This is the moving contact of one pole in a 200 A switch. Datum: the rotor's axis, with the contacts on the +x side.

- Two sprung jaws, each 25 mm long in y, grip a 4.8 mm plate between x = 20 and 31. One is centred at y = 0, the other at y = −66; their mouths are at x = 16.
- The rotor turns 38 degrees. Closed, the plate sits in both jaws. Open, it stays in the first and stands at least 20 mm from the second.
- The plate's outer end must leave the second jaw last, because arc plates wait there.
- The plate rides on a moulded sleeve 20 mm square, which is formed around it and must turn it without slip. Closed, one corner of the square points 18 degrees from +x toward +y.
- It slams into the second jaw edge first, thousands of times.
- 200 A continuous; three per switch, 3,000 a year.

ETP copper, 4.8 mm thick, laser-cut and silver plated, gives the section and a good wiping face. A knife 20 wide reaches 79 mm from the axis, so that when closed it ends about 1 mm short of the far jaw's end. It leans 18 degrees into that jaw when closed, so the tip sits deepest and parts last. After 38 degrees it stands 23 mm clear.

A sector of 32 mm radius spans 68 degrees at the hub. It fills most of the near jaw's grip, and part of it is still there when the switch is open.

The leading edge is bevelled from 50 mm outward, 0.7 mm off each face at 20 degrees, so it opens the jaw instead of striking the leaves.

A 20 mm square hole takes the sleeve and carries the torque. It also makes the tightest spot: 8.5 x 4.8 = 41 mm² beside the hole, up to 4.9 A/mm² against 2.1 in the knife. It is only a few millimetres long, but the heat run must prove it.

The model, in FreeCAD:

```python
"""Blade, drawn about the rotor's axis with the knife along -y. Closed, it is turned 18 degrees from there, the knife toward +x.

The hub's sector wipes in the near jaw. The knife then leans into the far jaw, so that its tip parts last, at the arc plates.
"""

import math

import FreeCAD as App
import Part
from FreeCAD import Vector

BLADE_T = 4.8
ROTOR_SQUARE = 20
KNIFE_L, KNIFE_W, KNIFE_LEAN, BEVEL, BEVEL_ANGLE, BEVEL_FROM = 79, 20, 18, 0.7, 20, 50

Z = Vector(0, 0, 1)
BOTTOM = Vector(0, 0, -BLADE_T / 2)


def polar(r, angle):
    a = math.radians(angle)
    return Vector(r * math.cos(a), 0, r * math.sin(a))


bevelled = True

sector = Part.makeCylinder(32, BLADE_T, BOTTOM, Z, 45 + 23)
sector.rotate(Vector(), Z, -23 - KNIFE_LEAN)

knife = Part.makeBox(KNIFE_W, KNIFE_L + 1, BLADE_T, Vector(-KNIFE_W / 2, -KNIFE_L - 1, -BLADE_T / 2))
knife = knife.common(Part.makeCylinder(KNIFE_L, BLADE_T, BOTTOM))

# Round the upright edges at the outer corners of the sector and the knife
p = sector.fuse(knife).removeSplitter()
corners = [e for e in p.Edges if abs(e.CenterOfMass.z) < 0.01 and abs(e.CenterOfMass.y) > 12]
p = p.makeFillet(2, corners)

p = p.fuse(Part.makeCylinder(19, BLADE_T, BOTTOM)).removeSplitter()

square = Part.makeBox(ROTOR_SQUARE, ROTOR_SQUARE, BLADE_T, Vector(-ROTOR_SQUARE / 2, -ROTOR_SQUARE / 2, -BLADE_T / 2))
square.rotate(Vector(), Z, 45)
p = p.cut(square)

for s in (1, -1) if bevelled else ():
    land = Vector(KNIFE_W / 2, -BEVEL_FROM, s * (BLADE_T / 2 - BEVEL))
    a = land + polar(1, -s * BEVEL_ANGLE)
    b = land + Vector(0, 0, 2 * s)
    c = land - polar(4, -s * BEVEL_ANGLE)
    profile = Part.Face(Part.makePolygon([a, b, c, a]))
    p = p.cut(profile.extrude(Vector(0, -KNIFE_L, 0)))

result = p.removeSplitter()
Part.show(result)
```
